Two ball bearings on a screw's journal are clamped together by a locknut. This part keeps their inner rings the right distance apart.

- Journal: 10 mm
- Inner rings: 10 mm bore, 15.1 mm outside
- The outer rings stand against housing shoulders 24.2 mm apart; with the nut tight, the bearings must have no end play
- Housing bore around it: 15 mm, standing still while this part turns
- Clamp about 3 kN, plus 445 N of thrust
- One per slide, 2,000 a year

Ball bearings have some play of their own, so a spacer exactly as long as the distance between the housing's shoulders would leave end play. It must be shorter by just that play, a few hundredths of a millimetre, which is closer than either part's tolerance. Any shorter, and the locknut's clamp would load the balls. Its nominal length is 24.2 mm, and it is faced to suit its bearings. A plain turned ring makes that easy.

The outside is 13 mm: 1 mm clear of the still housing all round, and well within the inner rings' faces, so it never touches a seal. The bore is 10.1 mm, to slide over the journal.

All edges have 0.3 mm chamfers, so no burr holds a ring off square. The end face left between them is π/4 × (12.4² − 10.7²) = 31 mm². It carries 3,445 N at 111 MPa, which stainless 303 stands without yielding, so the set length stays.

CAD program (FreeCAD, mm):

```python
"""Bearing spacer."""

import FreeCAD as App
import Part
from FreeCAD import Vector

BEARING_W = 8
HOUSING_FROM = -7.2
HOUSING_TO = 33
SPACER_D, SPACER_BORE, SPACER_EDGE = 13, 10.1, 0.3
SPACER_L = HOUSING_TO - HOUSING_FROM - 2 * BEARING_W  # faced to suit its bearings, until they have no end play

spacer = Part.makeCylinder(SPACER_D / 2, SPACER_L)
spacer = spacer.cut(Part.makeCylinder(SPACER_BORE / 2, SPACER_L + 2, Vector(0, 0, -1)))
spacer = spacer.makeChamfer(SPACER_EDGE, [e for e in spacer.Edges if isinstance(e.Curve, Part.Circle)])

result = spacer
Part.show(result)
```
